- The part closes the rear of a servo motor's housing, carries the rear bearing and holds the brake.
- Datum: housing end face z = 0, rearward positive; x, y and angles seen from the rear.
- Housing: bore 92.4, 100 mm square outside, with corners cut back to 32.3 from both axes, inside radius 8.3, to clear the motor's M8 mounting screws; four M5 socket-head bolts at (±44.2, ±26).
- Bearing 47 across, from z = -16.5 to -2.5. It must slide but not creep round; a wave washer, 39.5 to 46.7 across, works in 2 mm behind it with 230 N.
- Brake: 78 across, front at z = 3, M4 screws on a 68 circle at 30°, 150° and 270°, 3 mm dowel at 210°. Torque 8 N m.
- Brake cover: joint at z = 8, bore 87.4, M4 screws at (±26, ±44.2). One 3 mm dowel at (20, 46) lines up housing and cover.
- The shaft comes through with a hub 30.5 over its corners, and may wander 0.7 mm while it is fitted.
- Wiring fills the space outside radius 28 forward of z = -8.
- Radial bearing load 172 N; about 100 °C; IP65; 8,000 a year.

Bearing, brake and two housings must share one axis, so one A380 die casting carries all four seats, turned after casting.

The bearing boss is 54 mm across. That leaves 3.5 mm round the ring and stays inside the wiring. The seat is 47.01 mm, so the ring slides; an O-ring in a 49.5 mm groove adds the friction that stops creep. The wall between washer and brake is also 3.5 mm thick.

The shaft hole is 34 mm. The hub has 1.7 mm a side there, more than the 0.7 mm it can wander, and the washer still has its whole seat.

Five ribs, 3 mm wide, tie the boss to the rim. Bosses at the brake's screws give 8.5 mm of M4 thread in a thin wall. At 34 mm radius, 8 N m is only 78 N a screw.

The brake's dowel has a 9 mm boss of its own at 210°, which gives it 8.5 mm of wall too. Without that boss, its 3 mm hole would cut the 3 mm rib through and leave the dowel only 3.5 mm.

Spigots with O-rings seal both joints. The M5 heads sink 5.3 mm, so the cover closes over them.

The model, in FreeCAD:

```python
"""Rear shield.

z runs rearward from the motor's mounting face, so the housing's end face, z = 0 in the brief, is at z = 141 here.
"""

import math
import FreeCAD as App
import Part
from FreeCAD import Vector

FRAME = 100
SPIGOT_PLAY = 0.07
LEAD_IN = 0.5
DRAFT, CORE_DRAFT, CAST_R = 1.5, 3, 0.8
CLEAR = {3: 3.4, 4: 4.5, 5: 5.5}
GROOVE_W = 2
GROOVE_DEPTH = 1.2
SPIGOT_L, GROOVE_FROM_ROOT = 6, 1.8
HOUSING_REAR = 141
SHIELD_REAR = 149
NOTCH, NOTCH_R, LOBE_R = 32.3, 8.3, 2  # corner reliefs for M8 screws on ISO 7089 washers
LOBE = (44.2, 26)
BOLT_AT = [(i * LOBE[0], j * LOBE[1]) for i in (1, -1) for j in (1, -1)]
COVER_SCREW_AT = [(y, x) for x, y in BOLT_AT]
DOWEL_AT = (20, 46)
DOWEL_D = 3


def polar(radius, angle):
    return radius * math.cos(math.radians(angle)), radius * math.sin(math.radians(angle))


REAR_BEARING, REAR_BEARING_Z = (20, 47, 14), 124.5  # 6204
REAR_BEARING_END = REAR_BEARING_Z + REAR_BEARING[2]
WAVE_GAP = 2
REAR_REGISTER = 92.4
COVER_REGISTER = 87.4


def spigot(register, root, way):
    """Contour of a spigot that stands on z = root and points the given way, from its tip."""
    tip = root + way * SPIGOT_L
    return [(register - 2 * LEAD_IN, tip), (register - SPIGOT_PLAY, tip - way * LEAD_IN), (register - SPIGOT_PLAY, root)]


def groove_z(root, way):
    """Middle of the O-ring groove of that spigot."""
    return root + way * (GROOVE_FROM_ROOT + GROOVE_W / 2)


REAR_WALL, BRAKE_Z = REAR_BEARING_END + WAVE_GAP, 144
REAR_BOSS_D, REAR_ROOM_D, REAR_SHAFT_HOLE, BRAKE_ROOM_D = 54, 85.5, 34, 81  # the shaft's hole passes the brake hub, which comes in on the rotor
REAR_RIB, REAR_RIB_FRONT, REAR_RIB_ANGLES = 3, 136, (30, 150, 210, 270, 330)
BOLT_SEAT = 143.7
BOLT_COUNTERBORE = 9
BRAKE_D, BRAKE_PCD, BRAKE_BOSS_D, BRAKE_BOSS_FRONT = 78, 68, 9, 135.5
BRAKE_SCREW_AT = [polar(BRAKE_PCD / 2, a) for a in REAR_RIB_ANGLES if a % 120 == 30]
BRAKE_DOWEL_AT = polar(BRAKE_PCD / 2, REAR_RIB_ANGLES[2])  # it keeps the brake's socket at the top
CREEP_GROOVE_D, CREEP_GROOVE_Z = 49.5, REAR_BEARING_Z + REAR_BEARING[2] / 2  # its O-ring lets the outer ring slide, but not creep round
REAR_SEAT = [(REAR_BEARING[1] + 2 * LEAD_IN, REAR_BEARING_Z), (REAR_BEARING[1] + 0.01, REAR_BEARING_Z + LEAD_IN),
             (REAR_BEARING[1] + 0.01, REAR_WALL), (REAR_SHAFT_HOLE, REAR_WALL)]
BRAKE_SEAT = [(BRAKE_ROOM_D, SHIELD_REAR + SPIGOT_L), (BRAKE_ROOM_D, BRAKE_Z + 3), (BRAKE_D + 0.1, BRAKE_Z + 2), (BRAKE_D + 0.1, BRAKE_Z), (REAR_SHAFT_HOLE, BRAKE_Z)]

ORIGIN, AXIS = Vector(0, 0, 0), Vector(0, 0, 1)
FORWARD = Vector(0, 0, -1)


def revolved(contour):
    """The solid whose closed half section runs through these (diameter, z)."""
    points = [Vector(d / 2, 0, z) for d, z in contour]
    return Part.Face(Part.makePolygon(points + points[:1])).revolve(ORIGIN, AXIS, 360)


def to_axis(contour):
    """The round solid between a contour and the axis."""
    return revolved([(0, contour[0][1]), *contour, (0, contour[-1][1])])


def ring(inner, outer, z0, z1):
    return revolved([(inner, z0), (outer, z0), (outer, z1), (inner, z1)])


def o_ring_groove(register, z):
    return ring(register - 2 * GROOVE_DEPTH, register, z - GROOVE_W / 2, z + GROOVE_W / 2)


def draw_in(length, angle):
    """How far a face with this draft moves in over a length."""
    return length * math.tan(math.radians(angle))


def body_outline(z, inset):
    """The square body with its four corner reliefs, at z and moved in by the inset."""
    side, notch = FRAME / 2 - inset, NOTCH - inset
    a, b = NOTCH - LOBE_R, FRAME / 2 - LOBE_R  # centre of a lobe's corner
    c = NOTCH + NOTCH_R  # centre of a relief's corner
    lobe_mid = (LOBE_R - inset) * math.sqrt(0.5)
    notch_mid = c - (NOTCH_R + inset) * math.sqrt(0.5)
    edges = []
    for i, j in ((1, 0), (0, 1), (-1, 0), (0, -1)):

        def p(x, y):
            return Vector(x * i - y * j, x * j + y * i, z)

        edges += [
            Part.LineSegment(p(side, -a), p(side, a)).toShape(),
            Part.Arc(p(side, a), p(b + lobe_mid, a + lobe_mid), p(b, notch)).toShape(),
            Part.LineSegment(p(b, notch), p(c, notch)).toShape(),
            Part.Arc(p(c, notch), p(notch_mid, notch_mid), p(notch, c)).toShape(),
            Part.LineSegment(p(notch, c), p(notch, b)).toShape(),
            Part.Arc(p(notch, b), p(a + lobe_mid, b + lobe_mid), p(a, side)).toShape(),
        ]
    return Part.Wire(edges)


def rib_outline(z, inset):
    """A rib along x, at z and moved in by the inset."""
    middle = (REAR_BOSS_D + REAR_ROOM_D) / 4
    x = ((REAR_ROOM_D - REAR_BOSS_D) / 2 + 2) / 2 - inset
    y = REAR_RIB / 2 - inset
    return Part.makePolygon([Vector(middle + i * x, j * y, z) for i, j in ((-1, -1), (1, -1), (1, 1), (-1, 1), (-1, -1))])


def forward_boss(diameter, at, front, draft):
    """A drafted round boss from the rear wall to its front."""
    length = REAR_WALL - front
    return Part.makeCone(diameter / 2, diameter / 2 - draw_in(length, draft), length, Vector(at[0], at[1], REAR_WALL), FORWARD)


def edges_at(part, z):
    return [e for e in part.Edges if abs(e.CenterOfMass.z - z) < 0.01]


def hole(diameter, at, z=REAR_BEARING_Z):
    """A hole from z out through the rear."""
    return Part.makeCylinder(diameter / 2, SHIELD_REAR + SPIGOT_L - z, Vector(at[0], at[1], z))


shield = Part.makeLoft([body_outline(HOUSING_REAR, 0),
                        body_outline(SHIELD_REAR, draw_in(SHIELD_REAR - HOUSING_REAR, DRAFT))], True, True)
for register, root, way in ((REAR_REGISTER, HOUSING_REAR, -1), (COVER_REGISTER, SHIELD_REAR, 1)):
    shield = shield.fuse(to_axis(spigot(register, root, way))).removeSplitter()
    shield = shield.cut(o_ring_groove(register, groove_z(root, way)))

room_l = REAR_WALL - HOUSING_REAR + SPIGOT_L
shield = shield.cut(Part.makeCone(REAR_ROOM_D / 2, REAR_ROOM_D / 2 - draw_in(room_l, CORE_DRAFT), room_l,
                                  Vector(0, 0, HOUSING_REAR - SPIGOT_L)))

# bearing boss, ribs, and bosses for the brake's screws and dowel
shield = shield.fuse(forward_boss(REAR_BOSS_D + 1, (0, 0), REAR_BEARING_Z, DRAFT)).removeSplitter()
rib = Part.makeLoft([rib_outline(REAR_WALL, 0),
                     rib_outline(REAR_RIB_FRONT, draw_in(REAR_WALL - REAR_RIB_FRONT, CORE_DRAFT))], True)
shield = shield.multiFuse([rib.rotated(ORIGIN, AXIS, a) for a in REAR_RIB_ANGLES]).removeSplitter()
shield = shield.multiFuse([forward_boss(BRAKE_BOSS_D, at, BRAKE_BOSS_FRONT, CORE_DRAFT)
                           for at in BRAKE_SCREW_AT + [BRAKE_DOWEL_AT]]).removeSplitter()
shield = shield.makeFillet(CAST_R, edges_at(shield, REAR_WALL))

shield = shield.cut(to_axis(REAR_SEAT + BRAKE_SEAT[::-1]))
shield = shield.cut(ring(REAR_SHAFT_HOLE, CREEP_GROOVE_D, CREEP_GROOVE_Z - GROOVE_W / 2, CREEP_GROOVE_Z + GROOVE_W / 2))

for at in BOLT_AT:
    shield = shield.cut(hole(CLEAR[5], at))
    shield = shield.cut(hole(BOLT_COUNTERBORE, at, BOLT_SEAT))
for at in COVER_SCREW_AT + BRAKE_SCREW_AT:
    shield = shield.cut(hole(4, at))
for at in (DOWEL_AT, BRAKE_DOWEL_AT):
    shield = shield.cut(hole(DOWEL_D, at))

result = shield
Part.show(result)
```
